At each of five joints in a hoist's folding guide, a 4 mm steel link with a 12 mm reamed hole must turn freely between two outer links, with a 1 mm nylon shim on each side. An M8 bolt pulls the outer links against the ends of this piece with about 8 kN, and the joint swings through some 145 degrees at each stroke, without grease, in damp air that carries fertiliser. A year's machines take 150.

The sleeve takes the bolt's clamp so that the joint can be tight and still turn. Link and shims add up to 6 mm; I make the sleeve 6.5 long, and the 0.5 left over is the side play.

Phosphor bronze runs dry against steel and does not rust. An outside of 11.94 gives 0.06 in the reamed hole, and the 8.2 bore fits closely on the bolt.

The outer edges are chamfered by 0.3 to enter the hole. That leaves 48 mm² of end face, of which 45.6 mm² bears on the outer links round their 8.4 bolt holes, so 8 kN presses with 175 MPa. An M8 bolt at full torque could double that, so the tightening must be limited. The sleeve is turned from bar and faced to length.

CAD program (CadQuery, mm):

```python
"""Short pivot sleeve."""

import cadquery as cq

LINK_T = 4
SHIM_T = 1
LINK_PLAY = 0.5
PIN_D = 12
PIN_PLAY = 0.06
PIN_BORE = 8.2
PIN_EDGE = 0.3
SHORT_PIN_L = LINK_T + 2 * SHIM_T + LINK_PLAY

result = (
    cq.Workplane("XY")
    .circle((PIN_D - PIN_PLAY) / 2)
    .extrude(SHORT_PIN_L)
    .edges("%CIRCLE")
    .chamfer(PIN_EDGE)
    .faces(">Z")
    .workplane()
    .hole(PIN_BORE)
)
```
